In a wafer aligner, one block ties together the rear ends of two guide rods and the bearing of the ball screw between them. Datum: the shelf's top, and a line across it through two dowels.
- The shelf has 3 mm dowels 20 mm to each side of the screw's axis, standing out 5 mm, and 4.5 mm holes at 28 mm for screws from below.
- Rods: 10 mm g6, at x = ±20.5, 27 mm up, with M4 threads in their rear ends. They must not creep lengthwise.
- Screw support: on the screw's axis, 27 mm up. Spigot 22 mm, 13 mm long, entering from the rear. Flange 28 mm square, its corners rounded to 36 mm diameter, four M3 screws on a 28 mm circle, at 45°.
- Rear stop: an adjustable M6 screw at x = 12, 10 mm up.
- At stall the screw pushes the support rearward with 735 N.
- The carriage's rear face comes to 15.5 mm in front of the dowels' line, the heads of its ball nut's screws to 8.5 mm. Its plate runs past the block's side, from x = 36 outward and 40 mm up.
- Annual quantity: 300.

Rods and screw must run parallel, or the slide binds. All three bores are therefore in one block of 6061 aluminium, milled, and machined from the same side.

It is 13 mm thick. That holds the support's spigot over its full length and gives each rod a seat 9 mm deep with a 4 mm floor. An M4 screw through the floor draws the rod against it, so the rod can't creep. The height of 45 mm backs the support's whole flange, which ends at 27 + 14 = 41 mm.

At stall the block is tipped by 735 x 27 = 19,800 N mm. The foot's edge lies 6.2 mm from the screws, which gives 3.2 kN, or 1.6 kN on each of the two M4 screws. Stainless ones bear more than twice that.

One dowel enters a round hole and the other a slot 4 mm long that points at it. The slot sets only the angle, so the dowels' spacing need not be exact.

The model, in CadQuery:

```python
"""Rear block.

The front face lies on y = 0, the dowels' line on y = 6.5 and the shelf's top on z = 0.
SHELF_Z, SHELF_TOP, ROD_Z and REAR_STOP_Z are heights over the machine's floor.
"""

import cadquery as cq

SIDES = (-1, 1)
PITCH = {2.5: 0.45, 3: 0.5, 4: 0.7, 5: 0.8, 6: 1}
CLEARANCE = {2.5: 2.9, 3: 3.4, 4: 4.5, 5: 5.5}
THREAD_DEPTH = {2.5: 6.5, 3: 8, 4: 10}  # of blind holes
DOWEL_D = 3
DOWEL_HOLE_DEPTH = 6
DOWEL_SLOT_L, DOWEL_SLOT_DEPTH = 4, 5.5  # for the second pin of each pair
EDGE_BREAK = 0.3
BASE_T = 10
SHORT_POST_H = 89
SHELF_Z, SHELF_T = BASE_T + SHORT_POST_H, 10
SHELF_TOP = SHELF_Z + SHELF_T
ROD_D = 10
ROD_X = 20.5
ROD_Z = 136
ROD_SEAT, ROD_THREAD = 9, 4  # a screw draws each rod onto the floor of its seat in the rear block
BLOCK_W = 69
BLOCK_SCREW_X = 28
REAR_BLOCK_T = 13
REAR_BLOCK_H = 45
REAR_BLOCK_DOWEL_X = 20
REAR_STOP_X = 12
REAR_STOP_Z = 119
SUPPORT_D = 22
SUPPORT_PCD = 28
SUPPORT_HOLES = [(i * SUPPORT_PCD / 8 ** 0.5, j * SUPPORT_PCD / 8 ** 0.5) for i in SIDES for j in SIDES]


def tapped(body, points, m):
    """Blind threads, with the tap drill running on for two pitches."""
    depth = THREAD_DEPTH[m]
    return (
        body.pushPoints(points).circle((m - PITCH[m]) / 2).cutBlind(depth + 2 * PITCH[m])
        .pushPoints(points).circle(m / 2).cutBlind(depth)
    )


def dowel_hole_and_slot(body, first, second):
    """The hole locates the piece. The slot points at it, so that the second pin only sets the angle, whatever their distance strays."""
    return (
        body.pushPoints([first]).circle(DOWEL_D / 2).cutBlind(DOWEL_HOLE_DEPTH)  # H7
        .pushPoints([second]).slot2D(DOWEL_SLOT_L, DOWEL_D).cutBlind(DOWEL_SLOT_DEPTH)  # H9 across
    )


z = ROD_Z - SHELF_TOP
rods = [(side * ROD_X, z) for side in SIDES]
end = (
    cq.Workplane("XY")
    .box(BLOCK_W, REAR_BLOCK_T, REAR_BLOCK_H, centered=(True, False, False))
    .edges().chamfer(EDGE_BREAK)
)

# Holes from the front
end = (
    end.copyWorkplane(cq.Workplane("XZ"))
    .pushPoints(rods).cboreHole(CLEARANCE[ROD_THREAD], ROD_D, ROD_SEAT)  # H7
    .pushPoints([(0, z)]).hole(SUPPORT_D)  # H7, for the support FK6
    .pushPoints([(x, z + dz) for x, dz in SUPPORT_HOLES]).hole(3)  # M3
    .pushPoints([(REAR_STOP_X, REAR_STOP_Z - SHELF_TOP)]).hole(6)  # M6
)

# Holes from below
end = end.copyWorkplane(cq.Workplane("XY", origin=(0, REAR_BLOCK_T / 2, 0)))
end = tapped(end, [(side * BLOCK_SCREW_X, 0) for side in SIDES], 4)
end = dowel_hole_and_slot(end, *[(side * REAR_BLOCK_DOWEL_X, 0) for side in SIDES])

result = end
```
